- Links a robot's lower arm to its rolling forearm. Datum: elbow axis Y (left positive), X forward, Z up.
- Lower arm: prongs at Y ±124.
- Right: steel disc 206 x 26, seated at Y −94, eight M10 on 170; 2,600 N m peak.
- Left: bearing 196.85 x 12.7, outer face at Y 120.
- A motor on the disc, 164 over its corners, leaves to the left.
- Forearm axis, Z 170: reducer (spigot 120, flange 148, eight M6 on 135) at X −94; bearing nose (spigot 146, eight M8 on 172) at X 335.
- Rear: a cover at X −148 closes greased gears; an 18 mm idler pin stands at Z 61. A 50 mm cable duct passes at Y 74, Z −38.
- Front: 62 mm socket plate at X 290, Z −30.
- Roof: two M8 threads for the user's equipment, at X 172, Y ±40.
- Right face, Y −102: travel stop, two M12, 304 from the axis, 20° above X; 365 J.
- Weight loads the shoulder drive.
- 300 a year.

So many seats on two crossing axes, in a closed and light shell, call for a cored casting. A356 keeps the weight off the shoulder. The general wall is 7 mm. Even if the whole 2,600 N m reached the front neck, a ring of about 190 mm with that wall would see some 15 MPa. The travel stop is harder on it: its damper takes 400 J over 20 mm, so it pushes with 20 kN, 250 mm from the axis. All of those 5,000 N m would put some 28 MPa into the same ring, and A356 in T6 yields at about 165 MPa.

The skin has eight facets, with a crowned roof and belly for draft. A round boss on the elbow axis ends at Y ±120, 4 mm short of each prong. Its left bore is 170 mm, so the 164 mm motor passes inside the bearing. On the right a 20 mm ledge takes the disc's screws round a 136 mm square opening.

An 18 mm wall between X −94 and −76 carries the reducer and the idler pin, and is also the floor of the gear case. The duct runs through it beside the gears, so cables stay out of the grease. The blind pocket on the other side, at Y −74, evens the wall and ends at X −108. The disc's bore reaches X −100.4 beside it, so 7.6 mm of metal stays between the two; a pocket as deep as X −99 would break into the bore by 1.4 mm. The stop stands on a solid pad, 30 mm deep, because its blow arrives there.

CAD program (CadQuery, mm):

```python
"""Elbow housing. J3 is the elbow axis, J4 the forearm's."""

import math
import cadquery as cq

ELBOW_OFFSET = 170  # J3 to the forearm's axis
J4_AT = (0, ELBOW_OFFSET)
CENTRE = (0, 0)
WARM = 0.08
STOCK, DRAFT, BLEND, LEAD = 3, 1.5, 3, 0.5  # machining stock, draft and least fillet of castings; lead-in chamfer
TAPER = math.tan(math.radians(DRAFT))
PITCH = {3: 0.5, 4: 0.7, 5: 0.8, 6: 1, 8: 1.25, 10: 1.5, 12: 1.75, 14: 2, 16: 2, 20: 2.5}  # ISO 261
BEARINGS = {  # bore, outside, width, grams
    "JU070": (177.8, 196.85, 12.7, 490),  # thin section, 7 x 7 3/4 x 1/2 inch
}


def circle_of(diameter, angles, centre=CENTRE):
    """Spots on a bolt circle."""
    return [(centre[0] + diameter / 2 * math.cos(math.radians(a)), centre[1] + diameter / 2 * math.sin(math.radians(a))) for a in angles]


def spaced(count, first=0):
    return [first + 360 * k / count for k in range(count)]


def both_sides(spots):
    """The spots, then their mirror images in the opposite order."""
    return [*spots, *[(-u, *rest) for u, *rest in reversed(spots) if u]]


def point(side, level, spot=CENTRE):
    """A spot on the plane at that level of an axis: (y, z) on X, (x, z) on Y, (x, y) on Z."""
    u, v = spot
    return cq.Vector(*{"X": (level, u, v), "Y": (u, level, v), "Z": (u, v, level)}[side[-1]])


def sign(side):
    return -1 if side[0] == "-" else 1


def station(side, level, spot=CENTRE):
    """A place at that spot, with its z toward the side."""
    across = (0, 1, 0) if side[-1] == "X" else (1, 0, 0)
    return cq.Location(cq.Plane(point(side, level, spot), across, point(side, sign(side))))


def revolved(corners):
    """The solid that (radius, z) corners sweep about z."""
    return cq.Workplane("XZ").polyline(corners).close().revolve(360, (0, 0, 0), (0, 1, 0)).val()


def seat(side, level, d, height, spot=CENTRE, lead=0):
    """A round face or bore, from its floor up."""
    radius = d / 2
    wall = [(radius, height - lead), (radius + lead, height)] if lead else [(radius, height)]
    return [revolved([(0, 0), (radius, 0), *wall, (0, height)]).moved(station(side, level, spot))]


def hole_section(kind, size, depth):
    """(radius, z) of one hole. Threads are plain at the major diameter; under a blind one the tap drill goes three pitches on."""
    radius = size / 2
    if kind != "tap":
        return [(0, 0), (radius, 0), (radius, -depth), (0, -depth)]
    pitch = PITCH[size]
    core, floor = radius - pitch / 2, -depth - 3 * pitch
    return [(0, 0), (radius, 0), (radius, -depth), (core, -depth), (core, floor), (0, floor - 0.36 * core)]


def holes(side, level, spots, kind, size, depth, lean=0):
    """Holes from a face: "tap" and "tap through", "ream" or "drill"; they lean about the piece's y."""
    drill = revolved(hole_section(kind, size, depth))
    turn = cq.Location((0, 0, 0), (0, 1, 0), lean)
    return [drill.moved(turn * station(side, level, spot)) for spot in spots]


J4_FLANGE = 148
J4_SPIGOT = 120
J4_CASE_BOLTS = circle_of(135, spaced(8, 22.5), J4_AT)
ELBOW_FACE, ELBOW_BOSS, ELBOW_WALL, J3_MOTOR_LEVEL = 120, 216, 7, -94
GEAR_FACE = -148
GEAR_FLOOR = -94
GEAR_WALL = -76
NOSE_FACE = 335
ELBOW_ROWS = [  # x, half width, bottom, top, upper facet, lower facet
    (GEAR_FACE - STOCK, 114, -100, 278, 48, 32), (-75, 116, -104, 290, 50, 32), (190, 110, -86, 284, 52, 34),
    (208, 102, -80, 256, 54, 34), (328, 72, 26, 200, 30, 36)]
ELBOW_NECK = (208, 190)
FACET_ROUND = 16
J4_WHEEL_COUNT, IDLER_COUNT, J4_PINION_COUNT = 75, 143, 30  # module 1
SHAFT_PINION_COUNT, SHAFT_WHEEL_COUNT, MOTOR_SPREAD = 75, 95, 47  # module 1
IDLER_AT = (0, ELBOW_OFFSET - (J4_WHEEL_COUNT + IDLER_COUNT) / 2)
MOTOR_DROP = math.sqrt(((SHAFT_PINION_COUNT + SHAFT_WHEEL_COUNT) / 2) ** 2 - MOTOR_SPREAD**2)
WRIST_MOTORS_AT = {"J4": (0, IDLER_AT[1] - (IDLER_COUNT + J4_PINION_COUNT) / 2),
                   "J5": (-MOTOR_SPREAD, ELBOW_OFFSET - MOTOR_DROP), "J6": (MOTOR_SPREAD, ELBOW_OFFSET - MOTOR_DROP)}
DUCT, DUCT_AT = 50, (74, -38)
OUTLET, OUTLET_AT, OUTLET_FACE = 76, (0, -24), 290
J3_STOP_RADIUS, J3_STOP_BOLTS, J3_STOP_DEPTH = 272, [(32, -17), (32, 17)], 30
J3_STOP_ANGLE, J3_STOP_PAD, J3_STOP_FACE = 20, 88, -102
J3_STOP_AT = circle_of(2 * (J3_STOP_RADIUS + 22), [J3_STOP_ANGLE])[0]
J3_STOP_TURN = cq.Location((0, 0, 0), (0, 0, 1), J3_STOP_ANGLE)
J3_STOP_SPOTS = [(J3_STOP_TURN * cq.Location((J3_STOP_RADIUS + x, y, 0))).toTuple()[0][:2] for x, y in J3_STOP_BOLTS]
GEAR_COVER_SPOTS = both_sides([(68, 249), (100, 128), (97, 28), (45, -80)])
GEAR_COVER_DOWELS = [(98, 205), (-84, 10)]
DISC, DISC_THICK, DISC_LEDGE, MOTOR_OPENING, MOTOR_WAY = 206, ELBOW_FACE + J3_MOTOR_LEVEL, 20, 136, 170
DISC_SPOTS = circle_of(170, [side + k * 18 for side in spaced(4) for k in (-1, 1)])
DISC_OUTLET_ANGLE = 60
DISC_OUTLET_LEVEL = -12
SOCKET_PLATE_AT = (0, -30)
SOCKET_PLATE_BORE = 44
ELBOW_CUTS = dict(
    right_face=seat("-Y", -ELBOW_FACE, ELBOW_BOSS + 2, STOCK),
    disc=seat("-Y", J3_MOTOR_LEVEL, DISC, DISC_THICK, lead=LEAD),
    disc_screws=holes("-Y", J3_MOTOR_LEVEL, [(x, z) for x, z in DISC_SPOTS if x > GEAR_WALL], "tap through", 10, DISC_LEDGE),
    rear_disc_screws=holes("-Y", J3_MOTOR_LEVEL, [(x, z) for x, z in DISC_SPOTS if x < GEAR_WALL], "tap", 10, DISC_LEDGE + 2),
    clamp=holes("-Y", J3_MOTOR_LEVEL, [(-10, 75), (10, 75), (76, -10), (76, 10)], "drill", 6.5, DISC_LEDGE),  # hold it on the mill
    stop_face=seat("-Y", J3_STOP_FACE, J3_STOP_PAD + 10, STOCK, J3_STOP_AT),
    stop=holes("-Y", J3_STOP_FACE, J3_STOP_SPOTS, "tap through", 12, J3_STOP_DEPTH),
    left_face=seat("+Y", ELBOW_FACE, ELBOW_BOSS + 2, STOCK),
    bearing=seat("+Y", ELBOW_FACE - BEARINGS["JU070"][2], BEARINGS["JU070"][1] - WARM, BEARINGS["JU070"][2], lead=1),
    relief=seat("+Y", ELBOW_FACE - 16, 190, 16 - BEARINGS["JU070"][2]),
    bracket=holes("+Y", J3_MOTOR_LEVEL + DISC_LEDGE, both_sides([(8, -81)]), "tap", 4, 10),
    plug_hole=holes("+X", ELBOW_BOSS / 2 + 1, [(J3_MOTOR_LEVEL + DISC_OUTLET_LEVEL, 0)], "drill", 13, 7, lean=DISC_OUTLET_ANGLE),
    rear=[cq.Workplane(origin=(GEAR_FACE - STOCK - 1, -116, -104)).box(STOCK + 1, 232, 386, centered=False).val()],
    reducer_face=seat("-X", GEAR_FLOOR, J4_FLANGE + 4, STOCK, J4_AT),
    reducer_bore=seat("-X", GEAR_WALL + 1, J4_SPIGOT, GEAR_WALL + 1 - GEAR_FLOOR, J4_AT, LEAD),
    reducer=holes("-X", GEAR_FLOOR, J4_CASE_BOLTS, "tap through", 6, GEAR_WALL - GEAR_FLOOR),
    idler_face=seat("-X", GEAR_FLOOR, 52, STOCK, IDLER_AT),
    idler=holes("-X", GEAR_FLOOR, [IDLER_AT], "ream", 18, GEAR_WALL - GEAR_FLOOR + 1),
    cover=holes("-X", GEAR_FACE, GEAR_COVER_SPOTS, "tap", 6, 16),
    dowels=holes("-X", GEAR_FACE, GEAR_COVER_DOWELS, "ream", 6, 12),
    front=seat("+X", NOSE_FACE, 196, STOCK, J4_AT),
    spigot=seat("+X", NOSE_FACE - 10, 146, 10, J4_AT, 1),
    nose=holes("+X", NOSE_FACE, circle_of(172, spaced(8, 22.5), J4_AT), "tap", 8, 18),
    outlet_face=seat("+X", OUTLET_FACE, 66, 15, SOCKET_PLATE_AT),
    outlet_bore=seat("+X", OUTLET_FACE - 11, SOCKET_PLATE_BORE, 11, SOCKET_PLATE_AT, LEAD),
    socket_plate=holes("+X", OUTLET_FACE, circle_of(53, spaced(2), SOCKET_PLATE_AT), "tap", 4, 9),
    mounts=holes("+Z", 285.1, [(172, 40), (172, -40)], "tap through", 8, 14),
    j3_zero=holes("-Z", -ELBOW_BOSS / 2 - 1.5, [(0, J3_MOTOR_LEVEL + DISC_LEDGE / 2)], "ream", 4, 6),  # takes a two-pin mastering gauge
)


def barrel(axis, d, start, end, spot=CENTRE, d_end=None):
    """A cylinder or cone along an axis."""
    if d_end is None:
        solid = cq.Solid.makeCylinder(d / 2, end - start)
    else:
        solid = cq.Solid.makeCone(d / 2, d_end / 2, end - start)
    return cq.Workplane(obj=solid.moved(station(axis, start, spot)))


def block(x0, x1, y0, y1, z0, z1):
    return cq.Workplane(origin=(x0, y0, z0)).box(x1 - x0, y1 - y0, z1 - z0, centered=False)


def inside_corners(part):
    """The edges at which two faces of a part meet in a valley."""
    solid = part.val()

    def valley(edge):
        middle = edge.positionAt(0.5)
        normals = [face.normalAt(middle) for face in edge.ancestors(solid, "Face").Faces()]
        if math.degrees(normals[0].getAngle(normals[-1])) <= 15:
            return False
        return solid.isInside(middle + (normals[0] - normals[-1]).normalized() * 0.3)

    return [edge for edge in solid.Edges() if valley(edge)]


def facets(x, half, bottom, top, upper, lower, wall=0):
    """The elbow's eight-sided section; roof and belly are crowned for draft."""
    half, bottom, top, upper, lower, radius = half - wall, bottom + wall, top - wall, upper - 0.6 * wall, lower - 0.6 * wall, FACET_ROUND - wall
    side = [(half - lower, bottom), (half, bottom + lower), (half, top - upper), (half - upper, top)]
    corners = both_sides([(0, bottom - TAPER * (half - lower)), *side, (0, top + TAPER * (half - upper))])
    wire = cq.Wire.makePolygon([cq.Vector(x, y, z) for y, z in corners], close=True)
    return wire.fillet2D(radius, [vertex for vertex in wire.Vertices() if abs(vertex.Y) > 1])


def elbow_housing_skin():
    face = ELBOW_FACE + STOCK
    boss = (
        cq.Workplane("XY")
        .polyline([(0, -face), (ELBOW_BOSS / 2, -face), (ELBOW_BOSS / 2 + TAPER * face, 0), (ELBOW_BOSS / 2, face), (0, face)])
        .close()
        .revolve(360, (0, 0, 0), (0, 1, 0))
    )
    skin = (
        cq.Workplane(obj=cq.Solid.makeLoft([facets(*row) for row in ELBOW_ROWS], True))
        .union(barrel("X", ELBOW_NECK[0], 180, NOSE_FACE + STOCK, J4_AT, ELBOW_NECK[1]))
        .union(boss)
        .union(barrel("X", OUTLET, 200, OUTLET_FACE + STOCK, OUTLET_AT))
        .union(barrel("Y", J3_STOP_PAD, J3_STOP_FACE - STOCK, -60, J3_STOP_AT, J3_STOP_PAD + 4))
        .solids()
    )
    return skin.newObject(inside_corners(skin)).fillet(BLEND)


def elbow_housing_room():
    motor_opening = cq.Workplane("XZ").rect(MOTOR_OPENING, MOTOR_OPENING).extrude(ELBOW_FACE).edges("|Y").fillet(15)
    room = (
        cq.Workplane(obj=cq.Solid.makeLoft([facets(x - ELBOW_WALL, *row, ELBOW_WALL) for x, *row in ELBOW_ROWS[1:]], True))
        .cut(block(-100, GEAR_WALL, -130, 130, -130, 300))
        .union(barrel("X", ELBOW_NECK[0] - 2 * ELBOW_WALL, 170, NOSE_FACE - 30, J4_AT, ELBOW_NECK[1] - 12))
        .cut(barrel("X", 200, NOSE_FACE - 30, NOSE_FACE, J4_AT))
        .union(barrel("X", 140, 300, NOSE_FACE + STOCK + 1, J4_AT))
        .union(barrel("X", OUTLET - 2 * ELBOW_WALL, 190, OUTLET_FACE - 10, OUTLET_AT))
        .cut(barrel("X", OUTLET - 4, OUTLET_FACE - 10, NOSE_FACE, OUTLET_AT))  # the wall behind the socket plate
        .cut(barrel("Y", ELBOW_BOSS - 2, ELBOW_FACE - 22, ELBOW_FACE))  # the bearing's boss
        .cut(barrel("Y", J3_STOP_PAD, -ELBOW_FACE, J3_STOP_FACE + J3_STOP_DEPTH, J3_STOP_AT))  # the stop's pad
        .cut(barrel("Y", ELBOW_BOSS + 4, -ELBOW_FACE, J3_MOTOR_LEVEL + DISC_LEDGE))  # the ledge that the motor disc is bolted to
        .union(barrel("Y", MOTOR_WAY, 0, ELBOW_FACE + STOCK + 1))
        .union(barrel("Y", DISC - 2 * STOCK, -ELBOW_FACE - STOCK - 1, J3_MOTOR_LEVEL - STOCK))
        .union(motor_opening)  # passes the motor's flange
    )
    # the gear case
    gear_case = barrel("X", 2 * 96, GEAR_FACE - STOCK - 1, GEAR_FLOOR - STOCK, J4_AT)
    for spot, radius in ((IDLER_AT, 87), *zip(WRIST_MOTORS_AT.values(), (22, 44, 44))):
        gear_case = gear_case.union(barrel("X", 2 * radius, GEAR_FACE - STOCK - 1, GEAR_FLOOR - STOCK, spot))
    room = room.union(gear_case).union(barrel("X", J4_SPIGOT - 2 * STOCK, GEAR_FLOOR - STOCK - 1, GEAR_WALL + 1, J4_AT))
    for spot, end in zip(both_sides([DUCT_AT]), (GEAR_WALL + 1, GEAR_FLOOR - 14)):  # the harness's duct, and a pocket that evens the wall and stops short of the disc's bore
        room = room.union(barrel("X", DUCT, GEAR_FACE - STOCK - 1, end, spot))
    return room


skin = elbow_housing_skin()
room = elbow_housing_room()
features = [solid for solids in ELBOW_CUTS.values() for solid in solids]

result = skin.cut(room).cut(cq.Workplane().newObject(features))
```
